A small quadcopter, run on a bench by trainees, needs a floor plate that lies on its four removable arms and carries everything above. Positions are (x across, y toward the tail) in mm from the craft's centre.

- Posts, M3: (±14, -115), (±15, -69), (±14.5, 4.5), (±14.5, 37).
- Arms, 12 wide, with M3 screws at (±27.7, -57.9), pointing 11° ahead of sideways, and at (±28.2, 2.3), 48.5° behind it. The screws of the posts at (±15, -69) and (±14.5, 4.5) also pass through the arms' roots.
- Boards about (0, -31): squares of 30 and 30.5 (M3) and 20 (M2). Single M2 screws at (0, -45) and (0, -17). About (0, -18.4): 25 and 25.5 (M2). About (0, -91): 20, 25 and 25.5 (M2).
- Two camera side plates, 2 thick and 25 apart, with square tabs from y = -130 to -121.
- Each motor pulls up with 15 N, up to 91 outside the arm's screw.
- Wiring mistakes must not short through the plate.
- 300 a year.

The plate must tie posts, arms, boards and camera together without conducting, so it is 3 mm phenolic laminate, routed in one outline.

Each arm gets an ear that runs 6 past its screw. The arm then bends over the ear's end, and the longest lever drops from 91 to 85. Away from the arms the plate narrows to 28 wide, in the front bay and toward the tail, which saves mass.

Holes for squares of 25 and 25.5 would overlap, as would those for 30 and 30.5. Each pair therefore shares four short diagonal slots. The other M2 screws get plain 2.2 holes.

The camera plates' slots are 0.1 larger than the tabs each way. A round cutter can't leave a square corner, so each corner has a 1.2 drilled relief and the square tab seats.

Between the ears the edge turns in two wide curves of radius 15, which keep material outside the larger boards' screws.

The part in CadQuery (millimetres):

```python
"""Main plate. Lies on the arms and carries the posts, the boards and the cage."""

import math
import cadquery as cq

MAIN_T = 3
CHEEK_T = 2
M3_CLEAR = 3.2
M2_CLEAR = 2.2
FRONT = (92.5, -70.5, -11, 66)
REAR = (88.5, 70.5, 48.5, 91)
ROOT_W = 12
EAR_L, EAR_R = 6, 3
POSTS = [(14, -115), (15, -69), (14.5, 4.5), (14.5, 37)]
BODY_X, WAIST_X, BAY_X, TAIL_X, WAIST_R = 18.5, 17.7, 14, 18, 15  # the waist's radius leaves a wall of 2.8 outside the M3 boards' slots
NOSE_Y, FRONT_BAY = -138.5, (-101.5, -81)
SHOULDER = BODY_X - BAY_X
CROOK_X = 20  # where the rear ear meets the body
STACK_Y, VTX_Y = -31, -91
STACK_M3, BOARD_M2, BOARD_SMALL = (30, 30.5), (25, 25.5), 20  # standard squares of flight controllers and video transmitters
STACK_DIAMOND = 14
STACK_WINDOW = (5.5, 4, 8)  # x, width, length
CAGE_W = 25
LOW_TAB = (-130, -121)
TAB_PLAY = 0.1
SLOT_RELIEF_D = 1.2
MAIN_NOSE = [(5, -130.3, 4), (7.5, -137.3, 1), (BODY_X, NOSE_Y, 1.5)]
MAIN_TAIL = [(BAY_X, 14, 4), (BAY_X, 29.5, 2), (TAIL_X, 33.5, 2), (TAIL_X, 41, 3), (10, 41, 2), (10, 32.5, 2.5)]
MAIN_SLOTS = [(0, -127, -114, 5), (4.5, -110.5, -80.5, 5), (3.5, 14, 26, 3), (9, 13, 28, 3)]


def outline(corners):
    """A closed profile through corners (x, y, radius)."""
    profile = cq.Workplane("XY")
    for i, (x, y, radius) in enumerate(corners):
        corner = cq.Vector(x, y)
        back = (cq.Vector(*corners[i - 1][:2]) - corner).normalized()
        ahead = (cq.Vector(*corners[(i + 1) % len(corners)][:2]) - corner).normalized()
        half_angle = back.getAngle(ahead) / 2
        setback = radius / math.tan(half_angle)
        start, end = corner + back * setback, corner + ahead * setback
        middle = corner + (back + ahead).normalized() * (radius / math.sin(half_angle) - radius)
        profile = profile.lineTo(start.x, start.y) if i else profile.moveTo(start.x, start.y)
        profile = profile.threePointArc((middle.x, middle.y), (end.x, end.y))
    return profile.close()


def flipped(corners):
    return [(-c[0], *c[1:]) for c in reversed(corners)]


def whole(half):
    """The right half's corners, then the left half's."""
    return half + flipped([c for c in half if c[0]])


def both(points):
    return [(side * x, y) for x, y in points for side in (1, -1)]


def square(pitch, y):
    return both([(pitch / 2, y - pitch / 2), (pitch / 2, y + pitch / 2)])


def on_arm(arm, along, across=0):
    """A point measured from the ear's screw, outward and toward the tail."""
    x, y, angle, reach = arm
    c, s = math.cos(math.radians(angle)), math.sin(math.radians(angle))
    return x + (along - reach) * c - across * s, y + (along - reach) * s + across * c


def edge_at(arm, across, x):
    """Where an edge of the arm's root crosses x."""
    x0, y0 = on_arm(arm, 0, across)
    return x, y0 + (x - x0) * math.tan(math.radians(arm[2]))


def ears():
    """The right edge along the arms: front ear, waist, rear ear."""
    w = ROOT_W / 2
    return [(*edge_at(FRONT, -w, BODY_X), 2), (*on_arm(FRONT, EAR_L, -w), EAR_R), (*on_arm(FRONT, EAR_L, w), EAR_R),
            (*edge_at(FRONT, w, WAIST_X), WAIST_R), (*edge_at(REAR, -w, WAIST_X), WAIST_R),
            (*on_arm(REAR, EAR_L, -w), EAR_R), (*on_arm(REAR, EAR_L, w), EAR_R), (*edge_at(REAR, w, CROOK_X), 2)]


def front_bay():
    """The narrow stretch between the first two posts."""
    start, end = FRONT_BAY
    return [(BODY_X, start - SHOULDER, 2), (BAY_X, start, 2), (BAY_X, end, 2), (BODY_X, end + SHOULDER, 2)]


def board_slots(pitches, y, width):
    """Four short diagonal slots that serve two near-equal squares."""
    return (
        cq.Workplane("XY", origin=(0, y, 0))
        .polarArray(sum(pitches) / 2 / math.sqrt(2), 45, 360, 4)
        .slot2D((pitches[1] - pitches[0]) / math.sqrt(2) + width, width)
        .extrude(MAIN_T)
    )


def slot_reliefs(tab):
    """Drilled in the corners of a tab's slot, so that a square tab seats."""
    inset = (SLOT_RELIEF_D - TAB_PLAY) / 2 - 0.1
    sides = ((CAGE_W - TAB_PLAY) / 2, (CAGE_W + TAB_PLAY) / 2 + CHEEK_T)
    return both([(x, y) for x in sides for y in (tab[0] + inset, tab[1] - inset)])


EAR_HOLES = both([on_arm(FRONT, 0), on_arm(REAR, 0)])
POST_HOLES = both(POSTS)
WIDE_Y = STACK_Y + sum(BOARD_M2) / 4  # the 25 and 25.5 squares start at the waist's middle
SMALL_HOLES = square(BOARD_SMALL, STACK_Y) + [(0, STACK_Y - STACK_DIAMOND), (0, STACK_Y + STACK_DIAMOND)]

x, width, length = STACK_WINDOW
plate = outline(whole(MAIN_NOSE + front_bay() + ears() + MAIN_TAIL)).extrude(MAIN_T)

for slot_x, start, end, slot_w in [*MAIN_SLOTS, (x, STACK_Y - length / 2, STACK_Y + length / 2, width)]:
    centres = list({(slot_x, (start + end) / 2), (-slot_x, (start + end) / 2)})
    plate = plate.pushPoints(centres).slot2D(end - start, slot_w, 90).cutBlind(MAIN_T)

plate = (
    plate.pushPoints(both([((CAGE_W + CHEEK_T) / 2, sum(LOW_TAB) / 2)]))
    .rect(CHEEK_T + TAB_PLAY, LOW_TAB[1] - LOW_TAB[0] + TAB_PLAY)
    .cutBlind(MAIN_T)
    .cut(board_slots(STACK_M3, STACK_Y, M3_CLEAR))
    .cut(board_slots(BOARD_M2, WIDE_Y, M2_CLEAR))
    .cut(board_slots(BOARD_M2, VTX_Y, M2_CLEAR))
)

plate = (
    plate.pushPoints(POST_HOLES + EAR_HOLES)
    .circle(M3_CLEAR / 2)
    .cutBlind(MAIN_T)
    .pushPoints(SMALL_HOLES + square(BOARD_SMALL, VTX_Y))
    .circle(M2_CLEAR / 2)
    .cutBlind(MAIN_T)
    .pushPoints(slot_reliefs(LOW_TAB))
    .circle(SLOT_RELIEF_D / 2)
    .cutBlind(MAIN_T)
)

result = plate
```
